Two Bowden housings run down the middle of a flexible plastic sheet on the wearer's back. They need a guide that keeps them side by side and lets them creep lengthways as the back bends.

Take the sheet's centre line as x = 0 and the sheet's lower edge region, where the guide starts, as height 0. The housings are 5 mm in diameter, at x = ±6. On either side lies a larger cloth tunnel whose inner seam the guide may share. Its flange, 5 mm wide, begins at x = ±22 at height 0 and ±10 at height 146; the cloth there is 1 mm thick. The housings end in a fixed stop whose ferrules begin at about height 211, with their axes about 9 mm off the sheet. Loads are light: rubbing only, with sweat and dust. One per suit, 1,000 suits a year.

The housings must slide, so I use slick nylon cloth, 1 mm thick. A laser cuts the tapered outline without a tool.

The piece is a low tunnel, symmetric about the spine. Its crest stands 6.5 mm off the sheet, 1.5 mm more than a housing. The sides drop at 80° to 3 mm flanges, which lie on the neighbouring tunnels' flanges, so one seam holds both. Because those seams spread downward, the flat blank widens from about 37 mm at the top to 60 mm at the foot.

It is 146 mm long and stops about 65 mm short of the ferrules. In that free length the housings climb some 6 mm from the sheet to the stop's bores without a sharp bend.

The part in FreeCAD (millimetres):

```python
"""Housing sleeve. Leads both housings down the slider, which is the plastic sheet. It lies between the block sleeves, the two larger tunnels,
and their inner seams take its flanges.
It is drawn where it is worn: x to the wearer's left, y backward, z up. The brief's height 0 is z = 458, and the sheet's outer face is y = 125."""

import math
import FreeCAD as App
import Part
from FreeCAD import Vector

CLOTH = 1
HIP_X = 94
BACK_Y = 122  # show face of belt and back panel
HOUSING_SLEEVE_TOP, HOUSING_SLEEVE_HEIGHT = 604, 6.5
BAND_X = 44
BAND_Z = (100, 625)
BLOCK_SLEEVE_Z = (458, 668)
BLOCK_SLEEVE_FLANGE = 5
SLIDER = 1
SLIDER_HALF = 43
BED = 2
GUIDE_Z = 716

BAND_LEAN = math.atan2(HIP_X - BAND_X, GUIDE_Z - BAND_Z[0])
WALL_TURN = math.radians(80)
FOLD_RADIUS = 2


def band_x(z):
    return BAND_X + (GUIDE_Z - z) * math.tan(BAND_LEAN)


bottom, top, floor = BLOCK_SLEEVE_Z[0], HOUSING_SLEEVE_TOP, BACK_Y + BED + SLIDER
foot = Vector(band_x(top) - SLIDER_HALF, floor + CLOTH, top)

# The left side is made in a frame of its own: x square to the folds, y down along them, z out from the body.
c, s = math.cos(BAND_LEAN), math.sin(BAND_LEAN)
side = App.Placement(Vector(0, foot.y, top), App.Rotation(Vector(c, 0, s), Vector(s, 0, -c), Vector(0, 1, 0), "ZXY"))
along = Vector(0, (top - bottom) / c, 0)


def normal(turn):
    """The way the show face looks after this turn."""
    return Vector(math.sin(turn), 0, math.cos(turn))


def upper_end(run):
    """Where the upper edge of the flat pattern lies along the folds, at this run from the middle."""
    return Vector(0, run * math.tan(BAND_LEAN), 0)


def flat(start, turn, run, length):
    """A flat strip between two lines parallel to the folds."""
    a = start + upper_end(run)
    b = start + Vector(math.cos(turn), 0, -math.sin(turn)) * length + upper_end(run + length)
    return Part.Face(Part.makePolygon([a, b, b + along, a + along, a])).extrude(normal(turn) * CLOTH)


def bend(centre, sign, run):
    """A rolled bend between a level flat and the wall. The run is that of its level end.
    A positive sign turns away from the show face."""
    low, high = sorted((FOLD_RADIUS, FOLD_RADIUS + sign * CLOTH))

    # rolled cloth, longer than needed
    a, b = (centre + upper_end(run) + Vector(0, -2, sign * r) for r in (low, high))
    longer = along + Vector(0, 4, 0)
    roll = Part.Face(Part.makePolygon([a, b, b + longer, a + longer, a])).revolve(centre, Vector(0, 1, 0), math.degrees(WALL_TURN))

    # the straight ends of the pattern become helices
    def helix(radius):
        points = []
        for k in range(-2, 15):
            turn = WALL_TURN * k / 12
            points.append(centre + normal(turn) * (sign * radius) + upper_end(run + sign * FOLD_RADIUS * turn))
        curve = Part.BSplineCurve()
        curve.interpolate(points)
        return curve.toShape()

    between_ends = Part.makeRuledSurface(helix(low - 0.5), helix(high + 0.5)).extrude(along)
    return roll.common(between_ends).Solids[0]


rise = HOUSING_SLEEVE_HEIGHT - CLOTH
foot_x = foot.x * c
setback = FOLD_RADIUS * math.tan(WALL_TURN / 2)
bend_length = FOLD_RADIUS * WALL_TURN
wall_length = rise / math.sin(WALL_TURN) - 2 * setback

# runs in the flat pattern at which the parts begin
crest_end = foot_x - rise / math.tan(WALL_TURN) - setback
wall_run = crest_end + bend_length
flange_run = wall_run + wall_length + bend_length

crest_centre = Vector(crest_end, 0, rise - FOLD_RADIUS)
seam_centre = Vector(foot_x + setback, 0, FOLD_RADIUS)

parts = [
    bend(crest_centre, 1, crest_end),
    flat(crest_centre + normal(WALL_TURN) * FOLD_RADIUS, WALL_TURN, wall_run, wall_length),
    bend(seam_centre, -1, flange_run),
    flat(Vector(foot_x + setback, 0, 0), 0, flange_run, (BLOCK_SLEEVE_FLANGE - 2) * c),
]
placed = [part.transformed(side.toMatrix()) for part in parts]
left = placed[0].multiFuse(placed[1:])
right = left.mirror(Vector(0, 0, 0), Vector(1, 0, 0))

# the flat over the housings
crest_y = floor + HOUSING_SLEEVE_HEIGHT
top_x = crest_end / c
bottom_x = top_x + band_x(bottom) - band_x(top)
crest = Part.Face(Part.makePolygon([
    Vector(-top_x, crest_y, top),
    Vector(top_x, crest_y, top),
    Vector(bottom_x, crest_y, bottom),
    Vector(-bottom_x, crest_y, bottom),
    Vector(-top_x, crest_y, top),
])).extrude(Vector(0, CLOTH, 0))

result = crest.multiFuse([left, right])
Part.show(result)
```
